Please design the plate that closes the coolant passages in a copper cold plate, 80 × 80 × 16 mm. The passages open at its underside; take the centre of that face as datum.

Twelve channels run along x between x = ±20 and reach y = ±18. Ribs 1 mm wide part them, and a 2 mm rib on y = 0 separates outflow from return. Header pockets fill x = 20 to 28 and x = −28 to −20 and reach y = ±19; the middle rib runs on through the one at −x and splits it in two, while the one at +x is open across, where the coolant turns back. Keep clear of the M4 holes at (±33, ±33) and a 3 mm drain hole at (0, −27).

Water and glycol pass at −25 °C and 0.5 bar, over about 1,550 mm² of open passage. The joint is never opened. Flat insulation lies against the underside, so nothing may stand proud. We need 100 a year.

The plate has to seal round the edge and also along the middle rib, or coolant would short-circuit from outflow to return. Soldering does both at once. Copper matches the cold plate, so the joint sees no difference in shrinkage on the way down to −25 °C.

It is 64 × 46 mm with 4 mm corners. That gives a 4 mm solder land outside the headers and still leaves 2.4 mm of metal beside the drain hole. It sits in a recess of its own depth, flush with the underside.

The pressure pushes with 0.05 × 1,550 = 78 N, spread over the land and all the ribs. Across an 8 mm header, 2 mm of copper sees only 0.05 × 8²/(2 × 2²) = 0.4 MPa. A flat laser-cut blank with no holes is enough, tumbled to take off the burr.

The part in build123d (millimetres):

```python
"""Sink cover."""

import math
from build123d import *

CHANNEL_W = 2
CHANNEL_PITCH = 3
CHANNEL_COUNT = 6
CHANNEL_L = 40
HEADER_W = 8
SINK_COVER_T = 2


def track(corners, closed=False, shift=0):
    """Lines through corners (u, v, radius), rounded at each, moved to the left by shift."""
    points, radii, count = [Vector(*c[:2]) for c in corners], [c[2] if len(c) > 2 else 0 for c in corners], len(corners)
    left, turns = lambda way: Vector(-way.Y, way.X), []
    for k, point in enumerate(points):
        come = (point - points[k - 1] if closed or k else points[1] - point).normalized()
        go = (points[(k + 1) % count] - point).normalized() if closed or k < count - 1 else come
        turn = math.atan2(come.cross(go).Z, come.dot(go))
        point = point + (left(come) + left(go)).normalized() * shift / math.cos(turn / 2)
        r = radii[k] and radii[k] - math.copysign(1, turn) * shift
        reach = r * abs(math.tan(turn / 2))
        turns.append((point - come * reach, r and point + (go - come).normalized() * r * (1 / math.cos(turn / 2) - 1), point + go * reach))
    edges = []
    for k, (start, middle, end) in enumerate(turns):
        if isinstance(middle, Vector):
            edges.append(Edge.make_three_point_arc(start, middle, end))
        if (closed or k < count - 1) and (turns[(k + 1) % count][0] - end).length > 1e-6:
            edges.append(Edge.make_line(end, turns[(k + 1) % count][0]))
    return edges


def upward(edges):
    face = Face(Wire(edges))
    return face if face.normal_at().Z > 0 else -face


def outline(*corners):
    """A face with rounded corners."""
    return upward(track(corners, closed=True))


def prism(face, axis, start, end, mode=Mode.ADD):
    """Extrudes a face along x (drawn in y, z), y (drawn in x, z) or z, from start to end."""
    plane = {"x": Plane.YZ.offset(start), "y": Plane.XZ.offset(-end), "z": Plane.XY.offset(start)}[axis]
    with BuildSketch(plane) as sketch:
        add(face)
    extrude(sketch.sketch, amount=end - start, dir=plane.z_dir, mode=mode)


def oblong(x, y, r=0):
    return outline((x[0], y[0], r), (x[1], y[0], r), (x[1], y[1], r), (x[0], y[1], r))


CHANNEL_YS = [s * (CHANNEL_W + k * CHANNEL_PITCH) for s in (-1, 1) for k in range(CHANNEL_COUNT)]
HEADER_X, HEADER_Y = (CHANNEL_L / 2, CHANNEL_L / 2 + HEADER_W), max(CHANNEL_YS) + CHANNEL_W / 2 + 1
sink_cover_plan = lambda play: oblong((-HEADER_X[1] - 4 - play, HEADER_X[1] + 4 + play), (-HEADER_Y - 4 - play, HEADER_Y + 4 + play), 4 + play)

with BuildPart() as piece:
    prism(sink_cover_plan(0), "z", 0, SINK_COVER_T)

result = piece.part
```
